The landing skids of a cargo drone are laminate tubes, 20 mm outside and 17 mm inside, whose sawn ends must be closed against water and mud and shielded from knocks. A foam sleeve with a 19.2 mm bore is pushed over each end later and reaches 4 mm beyond it; the closure has to stay within that length. It is fitted by hand, without glue, and must hold through vibration, rain and sun. Each aircraft has four such ends, which makes 4,000 a year.

Without glue, only squeeze can hold this piece, so it is rubber. EPDM stands sun and rain, and the shape comes from a simple two-part compression mould.

The shank is 17.8 mm across for the 17 mm bore, so it is squeezed by 0.4 mm all round. It goes 12 mm deep, and its last 2 mm taper to below the bore to start it by hand. It is hollow from the inner end, because a solid plug would be much harder to push in.

The head covers most of the sawn edge. It is 19.2 mm across, the foam's own bore, and 3.5 mm thick, so it stays half a millimetre inside the foam's end. Its outer edge is bevelled, which helps the foam over it.

The model, in build123d:

```python
"""Skid plug."""

from build123d import *

SQUEEZE = 0.4                           # by which rubber and foam grip, all round
LEG_D, LEG_WALL = 20, 1.5


def turned(profile, axis=Axis.Z):
    """A solid of revolution: (radius, z) about Z, or (x, radius) about X."""
    with BuildPart() as solid:
        with BuildSketch(Plane.XZ):
            Polygon(*profile, align=None)
        revolve(axis=axis)
    return solid.part


bore, head = LEG_D / 2 - LEG_WALL, LEG_D / 2 - SQUEEZE

result = turned([(0, 3.5), (head - 1.5, 3.5), (head, 2), (head, 0), (bore + SQUEEZE, 0), (bore + SQUEEZE, -10), (bore - 0.7, -12), (bore - 2.5, -12), (bore - 3, 0), (0, 0)])
```
